Closes the opening where a servo's lead leaves its case, against mud and splashes. Heights from the lead's centre.

- Lead: flat ribbon of three wires, 2.4 × 0.8 mm, later bonded in with silicone.
- Opening: a notch in a 0.5 mm aluminium wall, 3.2 mm wide, from −0.8 mm up to +3.1 mm. There the next case piece closes it, flush outside.
- Inside: a circuit board's underside lies at +1.0 mm, reaching almost to the wall; the case floor lies at −1.2 mm.
- The grommet is pushed along the lead first; the notched wall then slides over it from below.
- Room outside the wall: 1.0 mm.
- A pull on the lead must not draw it out.
- 5,000 a year.

The notch has to be filled completely, including the tall part above the lead, and stay tight with no fastener. Soft silicone does this by being slightly too big: the body is 3.35 × 4.05 mm for a notch of 3.2 × 3.9 mm, so closing the case squeezes it against the walls and the lead.

A lip on each side of the wall keeps it in place. The outer lip, 0.4 mm thick, reaches 0.35 mm past the notch all round, and so covers the joint above as well. The inner lip is 0.3 mm thick and takes the pull on the lead. It stops at +0.9 mm, 0.1 mm under the board.

The slot matches the lead at 2.4 × 0.8 mm, leaving 0.475 mm of rubber beside and below it, which the notch squeezes to 0.4 mm. Silicone is soft enough for the inner lip to strip out of its groove, so a simple two-plate mould will do.

The model, in build123d:

```python
"""Grommet. Grips the flat lead and fills the cover's notch, with a lip on each side of the wall.

z = 0 on the wall's inside, and Y runs up from the lead; the inner lip ends under the board."""

from build123d import *

CABLE_END = -4.0
LOWER_SEAM = 4.8
BAY_X0 = -3.5
BOARD_FOOT = 2.7
BOARD_PLAY = 0.1
LEAD_D = 0.8
LEAD_Z = 1.7
GROMMET_WALL, GROMMET_LIP, GROMMET_IN, GROMMET_OUT = 0.4, 0.35, 0.3, 0.4  # round the lead; its lips' reach and thicknesses
GROMMET_SQUEEZE = 0.15  # a sixth of its walls
EXIT_W, EXIT_FOOT = 3 * LEAD_D + 2 * GROMMET_WALL, LEAD_Z - LEAD_D / 2 - GROMMET_WALL  # a notch, open to the seam


def level(z):
    return Plane.XY.offset(z)


wall, foot, top = BAY_X0 - CABLE_END, EXIT_FOOT - LEAD_Z, LOWER_SEAM - LEAD_Z
with BuildPart() as grommet:
    with BuildSketch():
        with Locations((0, (foot + top) / 2)):
            Rectangle(EXIT_W + GROMMET_SQUEEZE, top - foot + GROMMET_SQUEEZE)
    extrude(amount=wall)
    for face, thickness, lip_top in ((0, -GROMMET_IN, BOARD_FOOT - BOARD_PLAY - LEAD_Z), (wall, GROMMET_OUT, top + GROMMET_LIP)):
        with BuildSketch(level(face)):
            with Locations((0, foot - GROMMET_LIP)):
                RectangleRounded(EXIT_W + 2 * GROMMET_LIP, lip_top - foot + GROMMET_LIP, GROMMET_LIP, align=(Align.CENTER, Align.MIN))
        extrude(amount=thickness)
    with BuildSketch():
        SlotOverall(3 * LEAD_D, LEAD_D)
    extrude(amount=EXIT_W, both=True, mode=Mode.SUBTRACT)

result = grommet.part
```
